- Job: holds the lower swivel pin of a roll handling arm and passes its load into a welded mount.
- Datum: the pin's axis, where it leaves the block's outer face; forward is away from the mount.
- Pin: 20 mm spigot, 29.5 long, with its shoulder on the outer face. An M8 screw and a 24 mm washer pull it from the inner face.
- Mount plate: flat, 52 mm behind the axis.
- Bent lug: 4 mm web, flush with the outer face, reaching 33 mm forward from the plate; 5 mm inside bend radius, 38 mm between its flanges. The flanges run on beside the block, 10 to 29 mm in from the outer face.
- Load: 10 kN sideways on the pin, centred 8 mm outside the face; 13 kN at proof.
- Room: the frame swings 15° each way, with a cross bar 27 mm ahead of the axis when straight.
- Indoors, wiped clean. 60 a year.

The block is welded to its neighbours on three sides, so I mill it from 304, the material of the sheet around it. The bore is reamed to 20 mm only after welding, since the weld pulls it out of line.

At 30 mm high, the block is half a millimetre longer than the spigot, so the screw really draws the pin's shoulder onto the face. The tail steps down 9 mm: 4 for the lug's web and 5 for its bend radius. It can then run under the web and reach the mount plate. A width of 37.8 slides between the flanges with 0.1 a side.

The nose ends 21 mm ahead of the axis, which leaves 11 mm of wall in front of the bore. With 3 mm corner radii it comes 24.5 mm forward at 15° and clears the cross bar by 2.5.

The part in CadQuery (millimetres):

```python
"""Lower lug block."""

import cadquery as cq

LEAD_IN = 0.5
SWIVEL_X = 20
MOUNT_X = -42
MOUNT_T = 10
LUG_X = MOUNT_X + MOUNT_T
LUG_T = 4
LUG_R = 5
LUG_WEB_L = 33
LUG_BLOCK_W, LUG_BLOCK_H, LUG_BLOCK_R, LUG_BLOCK_REAR = 37.8, 30, 3, SWIVEL_X - LUG_X
LUG_BLOCK_STEP = LUG_T + LUG_R  # its tail runs under the lug's web to the mount plate
LOWER_NOSE = 21
SPIGOT_D = 20

block = (
    cq.Workplane("XY")
    .moveTo(-LUG_BLOCK_REAR, 0)
    .rect(LUG_BLOCK_REAR + LOWER_NOSE, LUG_BLOCK_W, centered=(False, True))
    .extrude(-LUG_BLOCK_H)
    .edges("|Z and >X")
    .fillet(LUG_BLOCK_R)
    .moveTo(-LUG_BLOCK_REAR, 0)
    .rect(LUG_WEB_L, LUG_BLOCK_W, centered=(False, True))
    .cutBlind(-LUG_BLOCK_STEP)
    .pushPoints([(0, 0)])
    .cskHole(SPIGOT_D, SPIGOT_D + 2 * LEAD_IN, 90)
)

result = block
```
